Background: in a 750 V servo motor, copper coils are wound round the twelve teeth of a steel stack. This part keeps the coil heads off the steel; the same part must fit both ends. Datum: stack end face and motor axis.
- Teeth: 6 mm wide, from radius 22.5 to 33.2 mm, where the yoke begins.
- Holes in the stack: three of 1.8 mm at radius 34.1 mm, 120 degrees apart, each in line with a tooth.
- Slot paper stands 2.5 mm out of the stack and must not be crushed by the wire.
- Coils lie between radii 25.1 and 32 mm; their heads are 4 mm high.
- The rotor, 44 mm across, passes through. The housing leaves a 70.5 mm bore round the part.
- Winding tension, then resin and a hot winding.
- 10,000 a year.

Wire under tension needs a stiff, insulating former, so I mould it in flame-retardant PA6 with 30 per cent glass. The mould parts at the face on the stack, and the tall walls rise from there with draft.

Each tooth gets a saddle 3.5 mm high, 1 mm above the slot paper, so that the wire can turn on plastic. If it were only 6 mm wide like the tooth, the 0.25 mm paper on each flank would stand proud of it, and the wire would bend over the paper's edge first. So from 2.7 mm above the stack upward the saddle is 6.7 mm wide: it overhangs the paper by 0.1 mm a side and stays 0.2 mm above its edge. Its upper edges are rounded to R0.7 for the wire. The overhang faces the stack, so the mould half on that side reaches up beside the saddle and forms it without slides. The two halves meet at the overhang's lower edge, where the wire passes, so no flash is allowed there. The coil's window must be 6.7 mm wide to suit, 0.2 mm more than the tooth with its paper; I ask that of the coil's designer.

The coil head reaches 3.5 + 4 = 7.5 mm. An inner wall on each tooth and a common outer ring, both 9 mm high, keep it from sliding toward the rotor or the housing. The inner walls start at radius 22.9 mm, 0.9 mm clear of the rotor. The ring is 70 mm outside and joins all twelve saddles.

Three 1.6 mm pegs, 2 mm long, line the part up with the teeth until the resin sets.

The part in build123d (millimetres):

```python
"""End insulator."""

from math import cos, radians, sin, tan
from build123d import *

BASE = (Align.CENTER, Align.CENTER, Align.MIN)
STATOR_BORE = 45
SLOTS = 12
YOKE_R = 33.2
TOOTH_W = 6
LINER_T, LINER_PROUD = 0.25, 2.5
PEG_R, PEG_D, PEGS = 34.1, 1.6, 3
SADDLE_H, SADDLE_R, INSULATOR_H, INSULATOR_D = LINER_PROUD + 1, 0.7, 9, 70
LIP_W, LIP_Z = TOOTH_W + 2 * (LINER_T + 0.1), LINER_PROUD + 0.2  # the saddle's top overhangs the slot paper
COIL_R = (25.1, 32)


def lean(height, angle):
    return height * tan(radians(angle))


def polar(r, angle):
    return r * cos(radians(angle)), r * sin(radians(angle))


def block(xs, ys, zs, r=0, taper=0, plane=Plane.XY, mode=Mode.ADD, edge=0, finish=fillet):
    """A block with corners of radius r. It has its size at zs[0]; its sides lean in by taper toward zs[1], where edge is rounded or chamfered."""
    length, width, height = abs(xs[1] - xs[0]), abs(ys[1] - ys[0]), zs[1] - zs[0]
    seat = Plane(plane.from_local_coords((sum(xs) / 2, sum(ys) / 2, zs[0])), plane.x_dir, plane.z_dir * height)
    with BuildPart() as prism:
        with BuildSketch():
            if r:
                RectangleRounded(length, width, r)
            else:
                Rectangle(length, width)
        extrude(amount=abs(height))
        if taper:
            draft(prism.faces().filter_by(Plane.XY, reverse=True), Plane.XY, taper)
        if edge:
            finish(prism.edges().group_by(Axis.Z)[-1], edge)
    return add(seat * prism.part, mode=mode)


def boss(places, r, zs, taper=0, plane=Plane.XY, mode=Mode.ADD, edge=0, finish=fillet):
    """Round bosses or holes, of radius r at zs[0], that narrow by taper toward zs[1], where edge is rounded or chamfered."""
    height = zs[1] - zs[0]
    with BuildPart() as one:
        if taper:
            Cone(r, r - lean(abs(height), taper), abs(height), align=BASE)
        else:
            Cylinder(r, abs(height), align=BASE)
        if edge:
            finish(one.edges().sort_by(Axis.Z)[-1], edge)
    return add([Plane(plane.from_local_coords((*at, zs[0])), plane.x_dir, plane.z_dir * height) * one.part for at in places], mode=mode)


def turned(profile, axis=Axis.Z, mode=Mode.ADD):
    """A body of revolution from (radius, place along the axis) points."""
    with BuildSketch(Plane.XZ) as section:
        Polygon(*[(r, h) if axis == Axis.Z else (h, r) for r, h in profile], align=None)
    return revolve(section.sketch, axis, mode=mode)


def rounded(corners, plane=Plane.XY):
    """A face through (x, y, corner radius) points."""
    with BuildSketch(plane) as face:
        Polygon(*[c[:2] for c in corners], align=None)
        for x, y, r in corners:
            if r:
                fillet(face.vertices().sort_by_distance((x, y, 0))[0], r)
    return face.sketch


def both(half):
    return -half, half


half, bore = TOOTH_W / 2, STATOR_BORE / 2 + 0.4
root = COIL_R[0] - 0.3  # the saddle starts just inside the inner wall
flank = [(half, 0, 0), (half, LIP_Z, 0), (LIP_W / 2, LIP_Z, 0), (LIP_W / 2, SADDLE_H, SADDLE_R)]
with BuildPart() as tooth:
    block((bore, COIL_R[0] - 0.2), both(half), (0, INSULATOR_H), 0, 1)
    extrude(rounded([*flank, *[(-y, z, r) for y, z, r in flank[::-1]]], Plane.YZ.offset(root)), YOKE_R + 0.5 - root, dir=(1, 0, 0))
with BuildPart() as insulator:
    turned([(YOKE_R + 0.05, 0), (INSULATOR_D / 2, 0), (INSULATOR_D / 2 - 0.15, INSULATOR_H), (YOKE_R + 0.2, INSULATOR_H)])
    with PolarLocations(0, SLOTS):
        add(tooth.part)
    boss([polar(PEG_R, k * 360 / PEGS) for k in range(PEGS)], PEG_D / 2, (0, -2), 2)

result = insulator.part
```
